Two cranks and two links of a camera lift turn together on this cross shaft, low on the back of a sewer crawler. Counted from its middle to each side, it runs in 10 mm plain bushes from 9 to 19 mm, carries a crank with a 10 mm bore and a 3 mm keyway from 19.4 to 35 mm, and a link with a 10 mm bore from 35 to 40 mm; cranks and links must not slide off. If the crawler drives its raised camera into an obstacle, a push link loads each crank with up to 620 N, 28 mm from the middle, and if the two sides share the load unevenly, 5 N·m cross from one crank to the other. The shaft swings through 62°, often under water, and 200 are needed a year.

The bushes and bores set a diameter of 10 mm; the shaft is turned 0.02 mm under it so that cranks and links slide on. It is 80 mm long and ends flush with the links. Stainless 304 suits the water, and the plain bushes need no hardened journal.

At the mouth of a bush the push link bends it with 620 N × 9 mm = 5.6 N·m, which is 57 MPa.

A keyseat 10 mm long lies under each crank, from 20.4 to 30.4 mm. The 5 N·m press on the key with 1,000 N. Its straight 7 mm stand 1.2 mm out of the shaft, so the pressure is 119 MPa, below the yield of 304.

Each end is tapped M4, so a screw and a washer hold link and crank in place and come off with a hex key.

The part in build123d (millimetres):

```python
"""Pivot shaft."""

import math
from functools import cache
from build123d import *

PITCH = {2: 0.4, 2.5: 0.45, 3: 0.5, 4: 0.7, 5: 0.8, 6: 1, 8: 1.25, 10: 1}  # ISO metric coarse; M10 is fine
TAP_DRILL = {2: 1.6, 2.5: 2.05, 3: 2.5, 4: 3.3, 5: 4.2, 6: 5, 8: 6.8, 10: 9}
DRILL_POINT = 140
KEYWAY = {2: (1.2, 1), 3: (1.8, 1.4), 4: (2.5, 1.8), 5: (3, 2.3)}  # DIN 6885: depth in the shaft, in the hub
SLIP = 0.02  # off a shaft that slides into its hub
LINK_T = 5
LINK_X = 35
CRANK_X = 19.4
PIVOT_SHAFT = 10
PIVOT_KEY = 3
PIVOT_KEY_L = 10
PIVOT_SCREW_REACH = 7
PIVOT_KEYS_X = [way * (CRANK_X + PIVOT_KEY_L / 2 + 1) for way in (1, -1)]
X = Vector(1, 0, 0)
Z = Vector(0, 0, 1)


def top_face(z):
    return Plane.XY.offset(z)


def under_face(z):
    """Looks down; its own y runs back."""
    return Plane((0, 0, z), x_dir=X, z_dir=-Z)


def on(plane, points=((0, 0),)):
    """Places on a face, by the piece's two other coordinates, each looking out of the face."""
    flip = 1 if plane.y_dir.dot(Vector(1, 1, 1)) > 0 else -1
    return [plane.location * Pos(u, flip * v) for u, v in points]


def half_section(*points):
    """A face in the XZ plane through (radius, z) corners; a third number chamfers the corner, or rounds it if negative."""
    path, edges = [Vector(p[0], 0, p[1]) for p in points], []
    ends = []
    for k, (here, point) in enumerate(zip(path, points)):
        size = point[2] if len(point) > 2 else 0
        back, ahead = (path[k - 1] - here).normalized(), (path[(k + 1) % len(path)] - here).normalized()
        half = math.radians(back.get_angle(ahead)) / 2
        leg = size if size >= 0 else -size / math.tan(half)
        ends.append((here + back * leg, here + ahead * leg))
        if size > 0:
            edges.append(Edge.make_line(*ends[-1]))
        elif size < 0:
            crown = here + (back + ahead).normalized() * (-size / math.sin(half) + size)
            edges.append(Edge.make_three_point_arc(ends[-1][0], crown, ends[-1][1]))
    edges += [Edge.make_line(ends[k - 1][1], ends[k][0]) for k in range(len(ends))]
    return Face(Wire.combine(edges)[0])


def hole(places, *steps):
    """Cuts a round hole at each place, through (diameter, depth) corners from its mouth down."""
    outline = [(0, 0), *((d / 2, -depth) for d, depth in steps)]
    tool = Solid.revolve(half_section(*outline, *([(0, outline[-1][1])] if outline[-1][0] else [])), 360, Axis.Z)
    add([at * tool for at in places], mode=Mode.SUBTRACT)


def drill_tip(d):
    return d / 2 / math.tan(math.radians(DRILL_POINT / 2))


def tapped(places, m, reach, through=None):
    """A thread for a screw that enters by reach; its core hole is blind, or as deep as the wall that it goes through."""
    depth, core = reach + 2 * PITCH[m], TAP_DRILL[m]
    end = [(core, through)] if through else [(core, depth + 2 * PITCH[m]), (0, depth + 2 * PITCH[m] + drill_tip(core))]
    hole(places, (m, 0), (m, depth), (core, depth), *end)


def round_rect(width, height, radius, x=0, y=0, grow=0):
    with BuildSketch() as outline:
        with Locations((x, y)):
            if min(width, height) > 2 * radius:
                RectangleRounded(width + 2 * grow, height + 2 * grow, radius + grow)
            elif width > height:
                SlotOverall(width + 2 * grow, height + 2 * grow)
            else:
                Circle(radius + grow)
    return outline.sketch


def pocket(places, outline, depth):
    for at in places:
        extrude(at * outline, amount=depth, dir=-Plane(at).z_dir, mode=Mode.SUBTRACT)


def keyseat(at, width, length):
    """A DIN 6885 keyseat; at lies on the shaft's surface, looks out, and has its x along the shaft."""
    pocket([at], round_rect(length, width, width / 2), KEYWAY[width][0])


def on_shaft(d, z):
    return Plane((d / 2, 0, z), x_dir=Z, z_dir=X).location


@cache
def make_pivot_shaft():
    half, radius = LINK_X + LINK_T, (PIVOT_SHAFT - SLIP) / 2
    with BuildPart() as shaft:
        revolve(half_section((0, -half), (radius, -half, 0.5), (radius, half, 0.5), (0, half)), Axis.Z)
        for z in PIVOT_KEYS_X:
            keyseat(on_shaft(PIVOT_SHAFT, z), PIVOT_KEY, PIVOT_KEY_L)
        tapped(on(top_face(half)) + on(under_face(-half)), 4, PIVOT_SCREW_REACH)
    return shaft.part


result = make_pivot_shaft()
```
